Each filter chamber of a pool cleaner is open at the top and needs a door that an owner can open with wet hands. Measured along the machine from its middle, the chamber's rim runs from 60 to 130 mm; it is 264 mm wide and lies at height 156. The chamber's walls are 2.5 mm thick, and beside its inner edge, at 59.8 mm, a higher wall rises to height 197, which the door must clear as it swings. A fixed 3 mm pin, parallel to travel, spans lugs whose inner faces are at 80 and 110 mm, 138 mm from the centre line and at height 155.5, and the door must swing 270° about it. On the far side two ribs stand out 4 mm from the chamber's wall at 89 and 101 mm, ending at height 128, for a catch. Closing the door must also push the head of a 13 mm thick filter cartridge toward the machine's middle; the cartridge's outer face is 75.5 mm from there. Needed: 60,000 a year, in chlorinated water.

Plate, hinge ears and latch can be one ABS injection moulding, so the only loose part is the pin. The plate is 2.5 mm thick with two low ribs on top against bowing.

Two ears fit between the lugs, bored 3.25 mm so that they turn freely on the pin. The latch is a flexible loop about 28 mm long that passes over the chamber's ribs and hooks under them. It has to spring out 1.2 mm, a strain of about 3 × 2.3 × 1.2 / (2 × 28²) = 0.5%, which ABS can repeat.

Below the plate hangs a bar 5 mm deep with a sloping face. As the door shuts, the slope slides behind the cartridge's head and wedges it toward the middle. The latch's window is formed where the mould's halves meet, and one slide makes the ears' bores.

The part in CadQuery (millimetres):

```python
"""Filter door. Swings right over, and hangs against the chamber's end."""

import math
import cadquery as cq

THIN = 2.5
DRAFT = 0.6
SHUT_OFF = 3  # degrees of draft where a mould's halves shut on each other
BUCKET_X0 = 60
BUCKET_X1 = 130
BUCKET_Y = 132
BUCKET_TOP = 156
COWL_X = BUCKET_X0 - 0.2
CARTRIDGE_X = 63.5
CARTRIDGE_H = 93.5
CARTRIDGE_T = 13
DOOR_X = 95
DOOR_Y = 138
DOOR_H = 155.5
DOOR_PIN = 3
DOOR_PIN_L = 40
LATCH_H = 128


def tan(degrees):
    return math.tan(math.radians(degrees))


def drafted(x0, x1, y0, y1, z0, z1, draft=DRAFT):
    """A block from z0 that narrows toward z1."""
    inset = abs(z1 - z0) * tan(draft)
    return (
        cq.Workplane("XY", origin=((x0 + x1) / 2, (y0 + y1) / 2, z0))
        .rect(x1 - x0, y1 - y0)
        .workplane(offset=z1 - z0)
        .rect(x1 - x0 - 2 * inset, y1 - y0 - 2 * inset)
        .loft(ruled=True)
    )


def waisted(x0, x1, y0, y1, z, half):
    """A block to both sides of a parting at z, with draft each way."""
    return drafted(x0, x1, y0, y1, z, z + half).union(drafted(x0, x1, y0, y1, z, z - half))


LUG_T = 5
LATCH_Y = -BUCKET_Y - 2.2  # inner face of the door's latch

under, top = BUCKET_TOP + 0.1, BUCKET_TOP + 0.1 + THIN
parting = under + 0.4

door = (
    cq.Workplane("XY", origin=(COWL_X + 0.4, -BUCKET_Y - 0.5, under))
    .box(BUCKET_X1 + 1 - COWL_X - 0.4, 2 * (BUCKET_Y + 0.5), THIN, centered=False)
    .edges("|Z and <X").fillet(1.5)
    .edges("|Z and >X").fillet(6)
)

head = CARTRIDGE_X + CARTRIDGE_T - CARTRIDGE_H * tan(DRAFT)
door = door.union(drafted(head, head + 2.8, -96, 96, under, under - 5, 8))  # wedges the cartridge's head against the wall

rib_x = BUCKET_X1 - THIN - 1.6
door = door.union(drafted(rib_x - 1, rib_x + 1, -96, 96, under, under - 5))
for x in (BUCKET_X0 + 10, BUCKET_X1 - 12):
    door = door.union(drafted(x - 1, x + 1, -112, 112, top, top + 3))

ear = [
    (BUCKET_Y - 2, parting),
    (DOOR_Y - 4, parting),
    (DOOR_Y - 3.8, DOOR_H - 4),
    (DOOR_Y + 3.8, DOOR_H - 4),
    (DOOR_Y + 4, parting),
    (DOOR_Y + 3.9, top + 0.9),
    (BUCKET_Y - 2, top + 0.9),
]
for side in (-1, 1):
    x = DOOR_X + side * (DOOR_PIN_L / 2 - LUG_T - 1.7)
    door = door.union(
        cq.Workplane("YZ", origin=(x, 0, 0))
        .polyline(ear).close()
        .extrude(5, both=True)
        .faces("<Z").edges("|X").fillet(3)
        .faces(">Z").edges(">Y").fillet(2)
        .intersect(waisted(x - 1.5, x + 1.5, 100, 160, parting, 9))
    )

latch = [
    (-BUCKET_Y, under),
    (LATCH_Y, under),
    (LATCH_Y - 0.3, LATCH_H - 1.5),
    (LATCH_Y - 1.5, LATCH_H - 5),
    (LATCH_Y - 2, LATCH_H - 5),
    (LATCH_Y - 2.3, parting),
    (LATCH_Y - 2.2, top),
    (-BUCKET_Y, top),
]
door = door.union(
    cq.Workplane("YZ", origin=(DOOR_X, 0, 0))
    .polyline(latch).close()
    .extrude(20, both=True)
    .intersect(waisted(DOOR_X - 14, DOOR_X + 14, -160, -100, parting, 36))
)

latch_window = drafted(
    DOOR_X - 9.4, DOOR_X + 9.4, LATCH_Y - 5, -BUCKET_Y - 0.5, BUCKET_TOP + 4, LATCH_H - 0.2, SHUT_OFF
)
pin_hole = cq.Workplane("YZ", origin=(60, DOOR_Y, DOOR_H)).circle((DOOR_PIN + 0.25) / 2).extrude(70)

result = door.cut(latch_window).cut(pin_hole)
```
